Design the contact that a trigger plug slides onto. Heights are from the contact's lower end.

- The plug's receptacle is the 2.8 × 0.8 mm flat quick-connect type of IEC 61210, with a detent. The tip stands at 23.5 mm, and the receptacle covers the top 8 mm.
- Pushing on takes up to 53 N, pulling off up to 44 N.
- A plastic holder grips the lowest 3.5 mm.
- A 0.5 mm wire is soldered across one flat face at 4 mm.
- Cast resin surrounds it from 9 to 12.5 mm. The pull must end there, not at the wire.
- Signals are small: pulses of about 1 A at a few volts, for years in a cabinet.

Four go into each module, 200,000 a year.

A receptacle fixes the section at 2.8 × 0.8 mm, and the neighbours fix the 23.5 mm length. Brass strip is stiff enough, solders well and blanks cleanly, so the tab is stamped flat, without bends. Gold over nickel keeps films off a contact that sees only a few volts.

The tip opens the receptacle: its corners are cut 0.7 mm, and both faces are bevelled at 10 degrees over the last 1 mm, down to about 0.45 mm.

There are two 1.2 mm holes. One, 1.8 mm below the tip, takes the detent. The other, at 10.75 mm, lies mid-height in the resin, which flows through and keys the tab. If the bond gave nothing, the resin plug's two shear faces of 1.13 mm² would bear 44 N at 19 MPa. The brass beside the hole, 1.6 × 0.8 mm, carries 34 MPa.

CAD program (build123d, mm):

```python
"""Control tab, drawn lying flat: its lower end is at Y = 0, and heights run along +Y.
One hole takes the receptacle's detent; the other keys into the cast resin, against the plug's pull."""

from math import radians, tan
from build123d import *

HEIGHT = 29.5  # of the tip; this, GEL_Z, CAP_Z and TAB_Z (the tab's lower end) are from the module's underside
GEL_Z, CAP_Z = 15, 18.5  # lower and upper faces of the cast resin
TAB_W = 2.8
TAB_T = 0.8
TAB_TIP = 0.7
TAB_R = 0.4
TAB_HOLE_D = 1.2
TAB_HOLE_DROP = 1.8
TAB_BEVEL_L, TAB_BEVEL = 1, 10  # on both faces, to open the receptacle
TAB_Z = 6
TAB_L = HEIGHT - TAB_Z
TAB_OUTLINE = [(-TAB_W / 2, 0), (TAB_W / 2, 0), (TAB_W / 2, TAB_L - TAB_TIP), (TAB_W / 2 - TAB_TIP, TAB_L),
               (TAB_TIP - TAB_W / 2, TAB_L), (-TAB_W / 2, TAB_L - TAB_TIP)]
TAB_HOLES = [(0, TAB_L - TAB_HOLE_DROP), (0, (GEL_Z + CAP_Z) / 2 - TAB_Z)]
TAB_BEVEL_DEPTH = TAB_BEVEL_L * tan(radians(TAB_BEVEL))

with BuildPart() as tab:
    with BuildSketch() as blank:
        Polygon(*TAB_OUTLINE, align=None)
        fillet(blank.vertices(), TAB_R)
        with Locations(TAB_HOLES):
            Circle(TAB_HOLE_D / 2, mode=Mode.SUBTRACT)
    extrude(amount=TAB_T / 2, both=True)
    with BuildSketch(Plane.YZ):
        Polygon((TAB_L - TAB_BEVEL_L, TAB_T / 2), (TAB_L, TAB_T / 2 - TAB_BEVEL_DEPTH), (TAB_L, TAB_T / 2), align=None)
        mirror(about=Plane.XZ)
    extrude(amount=TAB_W, both=True, mode=Mode.SUBTRACT)

result = tab.part
```
